- Connects a compressed-air valve to a female Rc1/4 or Rp1/4 port. It must turn freely in the valve's plastic body, yet never come out.
- Thread: R1/4 to ISO 7-1, tightened to 12 N m with an open spanner.
- Body socket, depths from its mouth: lead-in narrowing from 11.4 mm to 10 at 1.1; 10 mm bore; groove 10.8 mm across from 2.9 to 3.9; cone from 4.8 to 5.9; then a 9.2 mm seal bore to 9.0.
- Bought parts to carry: snap ring DIN 7993 B10 (0.8 mm wire) and O-ring 7.5 × 1.
- Air pushes it outward with 100 N at 15 bar, 150 N at proof pressure.
- The valve's narrowest ring is 19 mm²; this part must not throttle it.
- Room: 19 mm beyond the socket's mouth, 20 mm across.
- 200,000 a year.

A spanner and a tapered thread call for metal. Free-cutting brass C360 is turned from 14 mm hexagon bar and nickel plated, so the spanner flats come with the bar. The shank is turned first and then grips the piece for threading.

The 6 mm bore gives 28 mm², well over the 19 required. At the gauge plane the thread root is 11.45 mm across, and 12 N m makes 44 MPa of shear there.

The O-ring sits in a 7.7 × 1.4 mm gland. In the 9.2 mm bore that leaves 0.75 mm for a 1 mm cord: 25% squeeze. The snap-ring groove has an 8.25 mm root, so the ring closes to 8.25 + 1.6 = 9.85 mm and enters the 10 mm socket before it springs out. The thinnest wall, under the O-ring, is 0.85 mm; even the whole 150 N over its 18 mm² would be 8 MPa.

The thread measures 13.157 mm at 5 mm from its tip, within the standard's 6 ± 1.3. Metal on metal would leak along the thread, so it carries a band of dried sealant, which is not drawn.

The model, in OpenSCAD:

```openscad
// Threaded end. Along z, thread up, with the hexagon's inner face at 0: 0.2 mm outside the socket's mouth.
// CLIP_X and HEX_X are measured from the valve's middle, LENGTH over both its threaded ends.

$fn = 96;

LENGTH = 70;
LEAD = 0.4;
SOCKET_D = 10;
SEAL_BORE = 9.2;
GLAND_D = 7.7;
GLAND_W = 1.4;
CLIP_WIRE = 0.8;
CLIP_GROOVE_W = 1;
CLIP_X = 17.2;
GAUGE_D = 13.157;
GAUGE_L = 5;
TAPER = 1 / 16;
HEX_AF = 14;
HEX_CORNERS = 15.8;
HEX_X = 20.7;
HEX_L = 4.4;
HEX_CHAMFER = 0.5;
TIP_CHAMFER = 0.9;
SHANK_L = 8.9;
SHANK_PLAY = 0.15;
COLLAR_L = 0.8;
END_BORE = 6;
MOUTH = 0.4;
END_GLAND_Z = -7.4;
CLIP_ROOT = SOCKET_D - 2 * CLIP_WIRE - SHANK_PLAY;  // the ring closes into this groove on its way in
END_L = LENGTH / 2 - HEX_X;
CLIP_Z = CLIP_X - HEX_X;
TIP_D = GAUGE_D - GAUGE_L * TAPER;
ROOT_D = TIP_D + (END_L - HEX_L) * TAPER;

// (radius, z) from the shank's tip to the hexagon: pilot, O-ring gland, collar, the snap ring's groove and the journal.
function shank_profile() =
    let (
        pilot = (SEAL_BORE - SHANK_PLAY) / 2,
        gland = GLAND_D / 2,
        journal = (SOCKET_D - SHANK_PLAY) / 2,
        root = CLIP_ROOT / 2,
        low = END_GLAND_Z - GLAND_W / 2,
        high = END_GLAND_Z + GLAND_W / 2,
        flank = CLIP_Z - CLIP_WIRE / 2
    )
    [
        [pilot - LEAD / 2, -SHANK_L], [pilot, LEAD - SHANK_L],
        [pilot, low], [gland, low], [gland, high], [pilot, high],
        [pilot, flank - 2 * COLLAR_L], [journal, flank - COLLAR_L],
        [journal, flank], [root, flank],
        [root, flank + CLIP_GROOVE_W], [journal, flank + CLIP_GROOVE_W],
        [journal, 0]
    ];

// (radius, z) over the hexagon's corners to the thread's tip.
function thread_profile() =
    let (face = HEX_AF / 2 - 0.05, corners = HEX_CORNERS / 2)
    [
        [face, 0], [corners, HEX_CHAMFER],
        [corners, HEX_L - HEX_CHAMFER], [face, HEX_L],
        [ROOT_D / 2, HEX_L],
        [(TIP_D + TIP_CHAMFER * TAPER) / 2, END_L - TIP_CHAMFER],
        [TIP_D / 2 - TIP_CHAMFER, END_L]
    ];

// (radius, z) down the bore, with a chamfer at each mouth.
function bore_profile() =
    let (bore = END_BORE / 2)
    [
        [bore + MOUTH, END_L], [bore, END_L - MOUTH],
        [bore, MOUTH - SHANK_L], [bore + MOUTH, -SHANK_L]
    ];

intersection() {
    rotate_extrude()
        polygon(concat(shank_profile(), thread_profile(), bore_profile()));
    linear_extrude(LENGTH, center = true)
        circle(r = HEX_AF / 2 / cos(30), $fn = 6);
}
```
